The battery box of an outdoor cart has an upright door, and we need the seal between door and door frame.

Measure from the box's underside, at mid-width. The opening in the frame is 304 mm wide and runs from 1.5 to 119.5 mm up. The door's flat inner face is 364 mm wide and runs from 11 mm below the datum to 127 mm above it; beyond that the sheet curves away. Four screws close the door, 171 mm to each side, at heights of 14 and 102 mm. Each goes into a threaded insert whose 13 mm round head stands 4 mm proud of the frame. The door stops on these heads.

Rain must stay out, and the door is opened often. Yearly need: 150.

The insert heads fix the gap at 4 mm, so the seal only has to fill it, however hard a customer turns the screws. I choose closed-cell EPDM foam 6 thick, which the door squeezes by a third. Closed cells don't soak up rain.

It is one frame-shaped piece without joints, 364 x 138 outside, which uses the whole flat of the door and stops where the sheet curves. The inside follows the opening.

At the sides, 12.5 mm of unbroken foam lies between the opening and the screws, so water that gets in at a screw is still outside the seal. Four 13 mm holes let the heads through to meet the door. The seal is narrowest along the top, at 7.5 mm.

The sheet is self-adhesive, stays on the frame, and is cut by laser without a die.

CAD program (CadQuery, mm):

```python
"""Door gasket."""

import cadquery as cq

DECK_T = 1.5
DECK_TOP = 315
RIM_H = 40
DECK_UNDER = DECK_TOP - DECK_T
FRAME_UNDER = DECK_UNDER - RIM_H
BAY_L = 320
BAY_Z = 137
BAY_T = 1.5
BAY_R = 1.5
BAY_LIP = 22
SEAL_T, SEAL_GAP, SPACER_HEAD = 6, 4, 13  # closed-cell foam, squeezed by a third until the rivet nuts' heads bear
BAY_H = FRAME_UNDER - SEAL_GAP - BAY_Z
FRAME_W, FRAME_SILL, OPENING_W, OPENING_H = BAY_L + 2 * BAY_LIP, 14, 304, 118
DOOR_TOP = BAY_H - BAY_T - 1
DOOR_SCREWS = [(s * (BAY_L + BAY_LIP) / 2, z) for s in (-1, 1) for z in (14, 102)]

fold = BAY_T + BAY_R
y0, y1 = fold - FRAME_SILL, DOOR_TOP - fold

result = (
    cq.Workplane("XY")
    .moveTo(0, (y0 + y1) / 2)
    .rect(FRAME_W, y1 - y0)
    .moveTo(0, BAY_T + OPENING_H / 2)
    .rect(OPENING_W, OPENING_H)
    .extrude(SEAL_T)
    .edges("|Z")
    .fillet(2)
    .faces(">Z")
    .workplane(origin=(0, 0, 0))
    .pushPoints(DOOR_SCREWS)
    .hole(SPACER_HEAD)
)
```
